- Connects a horizontal slide to the upright slide that it carries.
- Datum: the middle of the horizontal carriage's mounting face; y along its travel, z up.
- Carriage: M3 threads, 4 deep, at y = ±10, z = ±12.5.
- Horizontal cylinder: M8 rod from the +y side, axis at z = 0, 8 in front of the datum face. Up to 250 N.
- Upright rail: 15 wide, 110 long, on the plate's front at y = 0; M3 screws at z = -15, 25 and 65.
- Upright cylinder's holder: lies on the plate's top at z = 105, M5 screws at y = ±14, 10 in front of the datum face.
- Moved mass should stay low; moves every 6 s.
- 12 a year.

The plate travels with every lock, so it is aluminium 6061-T6, milled and anodised: 50 wide, 140 high, 16 thick, about 0.3 kg.

The rod's axis lies 8 mm in front of the carriage, which is mid-thickness. Its M8 thread enters the side edge 15 deep and leaves 4 mm of metal before and behind.

Both slides share the middle of the plate. The carriage's M3 screws come from the front, in counterbores 3.5 deep, so their heads sink 0.5 below the face. The upright rail covers the counterbores' inner edges by 0.75 mm, so the carriage has to be screwed on first and the rail second.

The rail gets three M3 threads 7 deep. The top edge has two M5 threads, 12 deep, for the upright cylinder's holder. The plate ends 35 mm below the carriage's middle, 5 below the rail's end.

The part in CadQuery (millimetres):

```python
"""Cross plate. The back of the unloader's upright slide. x runs from its front to its back, z up; the brief's datum lies at (49, 0, 155)."""

import cadquery as cq

COARSE = {3: 0.5, 5: 0.8, 8: 1.25}
CLEAR = {3: 3.4}
SINK = {3: 6.5}
FRAME_Z = 128
FRAME_H = 800
SKIN = 2
FRAME_TOP = FRAME_Z + FRAME_H
DECK_T = 19.5
SHIM_T = 0.5
DECK_Z = FRAME_TOP + SKIN + SHIM_T + DECK_T
MINI = dict(pitch=40, top=16, along=20, across=25)
SLIDE_RAIL_HOLES = 3

SLIDE_STROKE = 50
ARM_Z = (210, 260)
TOOL_X = (1, 17)
SLIDE_X = TOOL_X[1] + MINI["top"]
SLIDE_Z = (120, ARM_Z[1])
SLIDE_CARRIAGE = 205
CROSS_T = 16
BEAM_RAIL_Z = 1105
TRAVERSE_Z = BEAM_RAIL_Z - DECK_Z


def tap_drill(m, pitch):
    return round(m - pitch + 0.001, 1)


def tapped(m, depth):
    """A blind thread, drilled three pitches deeper. The hole ends in the drill's point."""
    pitch = COARSE[m]
    d = tap_drill(m, pitch)
    end = depth + 3 * pitch
    return (
        cq.Workplane("XZ")
        .polyline([
            (0, 0),
            (m / 2, 0),
            (m / 2, -depth),
            (d / 2, -depth),
            (d / 2, -end),
            (0, -end - 0.3 * d),
        ])
        .close()
        .revolve(360, (0, 0, 0), (0, 1, 0))
        .val()
    )


rail_thread = tapped(3, 7)
head_thread = tapped(5, 12)
side_thread = tapped(8, 15)

rail_middle = SLIDE_CARRIAGE - SLIDE_STROKE / 2
front = cq.Workplane("ZY", origin=(SLIDE_X, 0, rail_middle))
top = cq.Workplane("XY", origin=(SLIDE_X + 6, 0, SLIDE_Z[1]))
carriage = cq.Workplane("ZY", origin=(SLIDE_X, 0, TRAVERSE_Z))
side = cq.Workplane("ZX", origin=(SLIDE_X + CROSS_T / 2, 25, TRAVERSE_Z))

back = (
    cq.Workplane("XY", origin=(SLIDE_X, 0, SLIDE_Z[0]))
    .box(CROSS_T, 50, SLIDE_Z[1] - SLIDE_Z[0], centered=(False, True, False))
    # For the rail and the head of an upright slide.
    .copyWorkplane(front)
    .rarray(MINI["pitch"], 1, SLIDE_RAIL_HOLES, 1)
    .cutEach(lambda loc: rail_thread.moved(loc), True)
    .copyWorkplane(top)
    .pushPoints([(0, -14), (0, 14)])
    .cutEach(lambda loc: head_thread.moved(loc), True)
    # A carriage's four screws
    .copyWorkplane(carriage)
    .rarray(MINI["across"], MINI["along"], 2, 2)
    .cboreHole(CLEAR[3], SINK[3], 3.5)
    .copyWorkplane(side)
    .pushPoints([(0, 0)])
    .cutEach(lambda loc: side_thread.moved(loc), True)
)

result = back
```
